The front of an outdoor operator's box has to open for wiring and keep rain off its seal; two a year. The box is 320 mm wide and 420 mm high, and its front edge lies 5 mm behind the lid's outer face, with a squeezed 3 mm seal between. It takes M4 screws 15 mm in from each side, 30 mm from top and bottom. The lid carries a touch panel with a 188 × 138 mm body and M4 threads 208 × 120 mm apart, three push buttons and a stop button with a 40 mm head, all for 22.3 mm holes. Two weld-on hinges sit on one upright edge. The operator stands in front and presses these with gloves on.

Rain decides the form: a 2 mm S235 sheet with rims folded back 14 mm at the top and both sides, which lap 9 mm over the box's edge with 2 mm of play. The bottom stays open, so water drips off. The rims also stiffen the sheet against button presses, and a side one gives the hinges an edge to be welded to. At the upper corners the blank's rims stop 1 mm short of each other's bends, so the brake can fold them separately. Left open, that would be a notch of 5 × 5 mm at each upper corner, which bares the outer 1 mm of the seal's corner and lets rain into the play beside it. So both notches are welded shut over the rims' full 14 mm before painting, against a copper bar, as the gap is 4 mm wide. They are ground flush inside and out, which keeps the 2 mm of play, and their outer edges are brushed blunt.

The panel's 190 × 140 mm window is centred 280 mm up, with the buttons in a row at 100 mm. Push buttons are 50 mm apart, and the stop button is 75 mm from the nearest, so a gloved hand finds it alone. The four lid screws are M4 in 5.5 mm holes, which takes up the welded box's tolerance. Cut edges are broken by 0.3 mm before painting, except at the round holes, which screws and buttons cover.

CAD program (build123d, mm):

```python
"""Operator lid. Its origin is the middle of the box's lower back edge; z points up, and the lid's outer face lies at y = 135."""

from build123d import *

UP = (0, 0, 1)
RIGHT = (1, 0, 0)
BACK = (0, 1, 0)
SIDES = (-1, 1)
CUT = Mode.SUBTRACT
CLEAR = {3: 3.4, 4: 4.5, 5: 5.5, 6: 6.6, 8: 9, 10: 11, 12: 13.5}  # ISO 273 medium
SHEET = 2
SMALL_CLINCH_HOLE = 5.4
BUTTON_HOLE = 22.3  # IEC 60947-5-1 panel hole
EDGE_BREAK = 0.3  # where a hand meets a piece that is too large for the tumbler; sheet and tube are brushed by hand
LID_EDGE = 15
LID_CORNER = 30
LID_RIM = 14
LID_PLAY = 2
OPERATOR = (320, 420, 135)
SCREEN_Z, SCREEN, SCREEN_HOLES = 280, (190, 140), [(u, v) for u in (-104, 104) for v in (-60, 60)]
OPERATOR_BUTTONS, OPERATOR_STOP = [(-20, 100), (30, 100), (80, 100)], (-95, 100)


def at(x, y, z, up=UP, along=None):
    """A place whose z points along up and whose x points along along."""
    return Location(Plane((x, y, z), x_dir=along or (BACK if up[0] else RIGHT), z_dir=up))


def hole(d, depth, *points, up=UP):
    """Holes that enter at the points, on a face that looks along up."""
    with Locations(*[at(*p, up) for p in points]):
        Cylinder(d / 2, depth, align=(Align.CENTER, Align.CENTER, Align.MAX), mode=CUT)


def circles(d, *points, mode=CUT):
    with Locations(*points):
        Circle(d / 2, mode=mode)


def bent_block(half, top, rear, front, r):
    """Stands on z = 0; its front edges have the bends' radius r at the top and both sides."""
    with BuildPart() as body:
        with Locations((0, (rear + front) / 2, top / 2)):
            Box(2 * half, front - rear, top)
        fillet(body.edges().group_by(Axis.Y)[-1].sort_by(Axis.Z)[1:], r)
    return body.part


def break_edges(piece, size, t=SHEET):
    """Breaks a sheet piece's cut edges on both skins. Round holes stay as cut; with no size the piece is left as cut."""
    if size:
        skins = [face for face in piece.faces() if 2 * face.area > t * sum(edge.length for edge in face.edges())]
        rims = [edge for face in skins for edge in face.edges()]
        chamfer([edge for edge in rims if rims.count(edge) == 1 and not edge.is_closed], size)


def lid_screws(size):
    return [(s * (size[0] / 2 - LID_EDGE), z) for s in SIDES for z in (LID_CORNER, size[1] - LID_CORNER)]


def case_lid(size, studs=()):
    """Bent sheet, open at the back and the bottom. The upper corners are drawn as welded shut and ground flush."""
    width, height, depth = size
    half, top, rim = width / 2 + LID_PLAY + SHEET, height + LID_PLAY + SHEET, depth - LID_RIM
    with BuildPart() as lid:
        add(bent_block(half, top, rim, depth, 2 * SHEET))
        add(bent_block(half - SHEET, top - SHEET, rim, depth - SHEET, SHEET), mode=CUT)
        hole(CLEAR[5], SHEET, *[(x, depth, z) for x, z in lid_screws(size)], up=BACK)
        for x, z in studs:
            hole(SMALL_CLINCH_HOLE, SHEET, (x, depth, z), up=BACK)
    return lid.part


edge = EDGE_BREAK

with BuildPart() as lid:
    add(case_lid(OPERATOR))
    with BuildSketch(Plane.XZ.offset(-OPERATOR[2])):
        with Locations((0, SCREEN_Z)):
            RectangleRounded(*SCREEN, 1)
        circles(BUTTON_HOLE, *OPERATOR_BUTTONS, OPERATOR_STOP, mode=Mode.ADD)
    extrude(amount=SHEET, mode=CUT)
    hole(CLEAR[4], SHEET, *[(u, OPERATOR[2], SCREEN_Z + v) for u, v in SCREEN_HOLES], up=BACK)
    break_edges(lid, edge)

result = lid.part
```
